How many: 810,000 a year, 27 in each therapy glove.

- Job: hold an air bellows at a fixed height over the back of a finger, between two groups of folds.
- Bellows: soft, with a 0.35 mm wall. The neck to be held is 12 mm outside, with 3.5 mm free between the folds on either side. The folds are 18.5 mm across.
- The bellows' axis lies 11.5 mm above the cloth.
- Nine of the 27 stand wholly or half on a 0.8 mm spring steel strip, which is bonded to the cloth and to them; there the 11.5 mm count from the strip. The strip has rows of four 1.2 mm stitch holes at 2.8 mm pitch, 2.95 mm from the middle of this part's length, and this part's holes must meet them.
- The bellows is one long piece and arrives after this part is already fixed to the flat cloth. It must go in by hand, without a loose piece.
- Load: at full curl the bellows turns by 33 degrees from one side to the other and pushes with 17.4 N along its axis, which lifts it off the finger.
- Dry indoor use, with some sweat.

At 810,000 a year this is a one-shot moulding in ABS with nothing to assemble. It is a ring with a slit on top. The soft neck, pinched flat to two 0.35 mm walls, passes the 2.4 mm slit and springs round again inside.

The ring is 3.2 mm long, to fit between the folds, and 18 mm outside. Its bore grips at 11.92 mm over a 2 mm land, then flares at both ends so that neither end cuts the neck. The neck is also pushed in past the slit's edges and lifted against them, and sharp ones would cut it. They are rounded by 0.3 mm along the bore, inside and out, and bevelled by 0.25 mm at the ring's two ends, where the pinched neck opens out to the folds.

At full curl the lift is 2 x 17.4 x sin 16.5° = 10 N. It passes through a foot 3.4 mm wide into a sole. The sole reaches 2.7 mm out before and behind the ring, where a straight needle can reach its two rows of four stitch holes. There it runs under the folds, which leave 2.25 mm over the cloth, so it is 1.4 mm thick.

The same lift sets the ring's outside. Each side of the ring takes 5 N at a lever of 7.5 mm, or 37 N mm. On a section of 3.2 x 3.04 mm that is 7.5 MPa, where ABS bears some 12 MPa fist after fist, and the slit opens by less than 1 mm. A ring of 15.4 mm would be too weak: 34 N mm on 3.2 x 1.74 mm give 21 MPa, and its slit would spring open from 2.4 to about 5 mm, so that the neck could work its way out. At 18 mm the ring still lies within the 18.5 mm of the folds.

The mould opens along the bore, and a side core makes the holes.

CAD program (CadQuery, mm):

```python
"""Clip. A ring round the bellows' neck, between two groups of folds."""

import cadquery as cq

AXIS_H = 11.5  # bellows axis over the cloth
NECK_D = 12
CLIP_L, CLIP_D = 3.2, 18  # so thick that the lift at full curl neither breaks it nor opens its slit
CLIP_SLIT, CLIP_GRIP, CLIP_LAND, CLIP_FLARE = 2.4, 0.04, 2, 0.15  # the pinched neck goes in by the slit
SLIT_R, SLIT_BEVEL, SLIT_FLAT = 0.3, 0.25, 0.2  # the slit's edges along the bore, and at the ring's ends; the flat on the ring's top where the rounds run out
FOOT_W, SOLE_W, SOLE_T, SOLE_OVER = 3.4, 12, 1.4, 2.7  # the sole stands out before and behind its head, for the needle
STITCH_D, STITCH_PITCH, STITCHES = 1.2, 2.8, 4  # in each of a sole's two rows
DRAFT = 1

r, face = NECK_D / 2, CLIP_L / 2
waist = r - CLIP_GRIP - (CLIP_FLARE + CLIP_GRIP) * CLIP_LAND / (CLIP_L - CLIP_LAND)  # where the bore's two flares would meet
wide = CLIP_SLIT / 2 + SLIT_BEVEL

head = cq.Workplane("XZ").moveTo(0, AXIS_H).circle(CLIP_D / 2).extrude(face, both=True, taper=DRAFT)
foot = (
    cq.Workplane("XZ")
    .moveTo(0, (AXIS_H + SOLE_T) / 4)
    .rect(FOOT_W, (AXIS_H - SOLE_T) / 2)  # from inside the sole to inside the ring
    .extrude(face, both=True, taper=DRAFT)
)
sole = (
    cq.Workplane("XZ")
    .moveTo(0, SOLE_T / 2)
    .rect(SOLE_W, SOLE_T)
    .extrude(face + SOLE_OVER, both=True, taper=DRAFT)
)

# bore and slit in one outline, so that the slit's edges are round inside and out
mouth = (
    cq.Sketch()
    .push([(0, AXIS_H)])
    .circle(r - CLIP_GRIP)
    .reset()
    .push([(0, AXIS_H + CLIP_D / 2)])
    .rect(CLIP_SLIT, CLIP_D)
    .reset()
    .push([(0, AXIS_H + CLIP_D - SLIT_FLAT)])
    .rect(CLIP_D, CLIP_D)
    .reset()
    .clean()
    .vertices(cq.selectors.BoxSelector((-CLIP_SLIT, AXIS_H + r / 2, -1), (CLIP_SLIT, AXIS_H + CLIP_D / 2, 1)))
    .fillet(SLIT_R)
)

# at the slit's two ends, seen from above
bevel = (
    cq.Workplane("XY", origin=(0, 0, AXIS_H))
    .polyline([(0, face - wide), (wide + 1, face + 1), (-wide - 1, face + 1)])
    .close()
    .extrude(CLIP_D)
)

flares = (
    cq.Workplane("XY", origin=(0, 0, AXIS_H))
    .polyline([(0, -face), (r + CLIP_FLARE, -face), (waist, 0), (r + CLIP_FLARE, face), (0, face)])
    .close()
    .revolve(360, (0, 0, 0), (0, 1, 0))
)

# a row of holes behind the head and one before it, both open to the needle
stitch_holes = (
    cq.Workplane("XY", origin=(0, 0, -1))
    .rarray(STITCH_PITCH, CLIP_L + SOLE_OVER, STITCHES, 2)
    .circle(STITCH_D / 2)
    .extrude(SOLE_T + 1)
)

result = (
    head.union(foot)
    .union(sole)
    .cut(cq.Workplane("XZ").placeSketch(mouth).extrude(CLIP_L, both=True))
    .cut(bevel)
    .cut(bevel.mirror("XZ"))
    .cut(flares)
    .cut(stitch_holes)
)
```
